Design the bracket that hangs a microscope's revolving nosepiece under its arm. Origin: optical axis at the arm's flat underside; x right, y rearward.

- Arm: three M4 screws from above at (±19, 24) and (0, 40). Behind y = 76 its underside drops 7 mm and slopes on down.
- Nosepiece axis: leans 15 degrees, top forward. Its bearing's inner ring (20 x 27 mm) ends in a face centred at y = 29.5, 31.6 mm down; a stud clamps it there. Beyond that face the stud has a 9.98 mm spigot, 3 mm long, then M6 thread from 5 to 11 mm.
- Turning ring: 112 mm across, 30 mm bore, top 4 mm above the bearing face.
- Click: a 4 mm ball, 44 mm right of the nosepiece axis, in a blade 8 x 0.5 mm. The blade is clamped 7.6 mm above the bearing face by M3 screws 29 and 36 mm from the ball, 115 degrees rearward of the outward radius. Click torque 370 N mm, estimated.
- Keep a 15 mm light beam clear.
- 400 a year.

The bracket turns a level face into one that leans 15 degrees. It is investment cast in A356, and both faces are machined, since their angle aims every objective.

A 25 mm neck presses on the bearing's inner ring. That ring is 27 mm across, so the neck cannot touch the turning outer ring. A 10 mm socket centres the stud's spigot, with an M6 thread behind it.

Above the neck a 107 mm disc covers all but the rim of the turning ring, 0.3 mm clear of it. Its underside is turned together with the neck's end, since a casting this wide can be out of true by more than that gap. It also reaches out to the click, whose ball pushes sideways with 370 / 44 = 8.4 N. The blade lies in a pocket in the disc's underside. Over its free end the pocket is only 0.7 mm deeper than at the clamp, so the blade can flex but cannot lift off its ball.

A block 56 mm wide joins the disc to the arm and takes the three M4 threads. An 18 mm hole runs plumb through it for the light. The disc's rear edge is cut off at a slope, because it would otherwise meet the arm's lower part.

The part in FreeCAD (millimetres):

```python
"""Nose support.

z runs up the nosepiece's leaning axis, with the bearing's face at z = 13.
NOSE places the part in the microscope, where the arm's underside is at z = 322.
"""

import FreeCAD as App
import Part
from FreeCAD import Vector

X = Vector(1, 0, 0)
Z = Vector(0, 0, 1)
COARSE = {2: 0.4, 3: 0.5, 4: 0.7, 5: 0.8, 6: 1}
ARM_UNDER = 322
NOSE_SCREWS = [(-19, 24), (19, 24), (0, 40)]
STAGE_TOP = 208
NOSE_TILT, NOSE_R, NOSE_DETENT, PARFOCAL = 15, 34, 44, 60
SHOULDER = STAGE_TOP + 1 + PARFOCAL
CLICK_ARM = 24
CLICK_ROOT = 20.13
CLICK_BLADE = 0.5
CLICK_SCREWS = [(5, 0), (12, 0)]


def pos(x, y, z=0):
    return App.Placement(Vector(x, y, z), App.Rotation())


def block(u0, u1, v0, v1, r, a, b):
    """A block from z = a to b with its upright edges rounded."""
    box = Part.makeBox(u1 - u0, v1 - v0, b - a, Vector(u0, v0, a))
    upright = [e for e in box.Edges if e.BoundBox.ZLength > (b - a) / 2]
    return box.makeFillet(r, upright)


def trim(shape, plane):
    """Cuts away all that lies above a plane."""
    above = Part.makeBox(400, 400, 200, Vector(-200, -200, 0))
    return shape.cut(above.transformed(plane.toMatrix()))


def hole(shape, d, depth, along, places, pitch=0):
    """Holes that are drilled or tapped; a tap's pilot goes three pitches further."""
    sizes = [(d, depth), (d - pitch, depth + 3 * pitch)] if pitch else [(d, depth)]
    for size, length in sizes:
        for p in places:
            shape = shape.cut(Part.makeCylinder(size / 2, length, p, along))
    return shape


def tapped(shape, d, depth, along, places):
    return hole(shape, d, depth, along, places, COARSE[d])


NOSE = pos(0, 0, SHOULDER) * App.Placement(Vector(), App.Rotation(X, NOSE_TILT)) * pos(0, NOSE_R)
CLICK = pos(NOSE_DETENT, 0) * App.Placement(Vector(), App.Rotation(Z, 115)) * pos(CLICK_ARM, 0)


# the turned base, with 0.3 chamfers on its square outer corners
ring = [
    (0, 13), (12.2, 13), (12.5, 13.3), (12.5, 17.3), (53.2, 17.3),
    (53.5, 17.6), (53.5, 27), (50.5, 29), (0, 29), (0, 13),
]
face = Part.Face(Part.makePolygon([Vector(r, 0, z) for r, z in ring]))
p = face.revolve(Vector(0, 0, 0), Z, 360)

p = p.fuse(block(-28, 28, -47, 27, 10, 28, 70))
p = p.fuse(Part.makeCylinder(7, 4, Vector(NOSE_DETENT, 0, 28))).removeSplitter()

top = NOSE.inverse() * pos(0, 0, ARM_UNDER)
p = trim(p, top)
slope = App.Placement(Vector(0, 74, ARM_UNDER - 7.5), App.Rotation(Z, Vector(0, 0.6, 1)))
p = trim(p, NOSE.inverse() * slope)

down = top.Rotation.multVec(Vector(0, 0, -1))
p = hole(p, 18, 38, down, [top.Base])
p = tapped(p, 4, 10, down, [top.multVec(Vector(x, y, 0)) for x, y in NOSE_SCREWS])
p = hole(p, 10, 3.5, Z, [Vector(0, 0, 13)])
p = tapped(p, 6, 10, Z, [Vector(0, 0, 16.5)])

pad = CLICK_ROOT + CLICK_BLADE  # the click spring's seat
seat = block(-CLICK_ARM - 5, 17, -5, 5, 3.1, 17.3, pad)
p = p.cut(seat.transformed(CLICK.toMatrix()))
relief = block(-CLICK_ARM - 5, 0.5, -5, 5, 3.1, pad, 21.3)  # too low for the blade to lift off its ball
p = p.cut(relief.transformed(CLICK.toMatrix()))
p = tapped(p, 3, 5.3, Z, [CLICK.multVec(Vector(x, y, pad)) for x, y in CLICK_SCREWS])

result = p.removeSplitter()
Part.show(result)
```
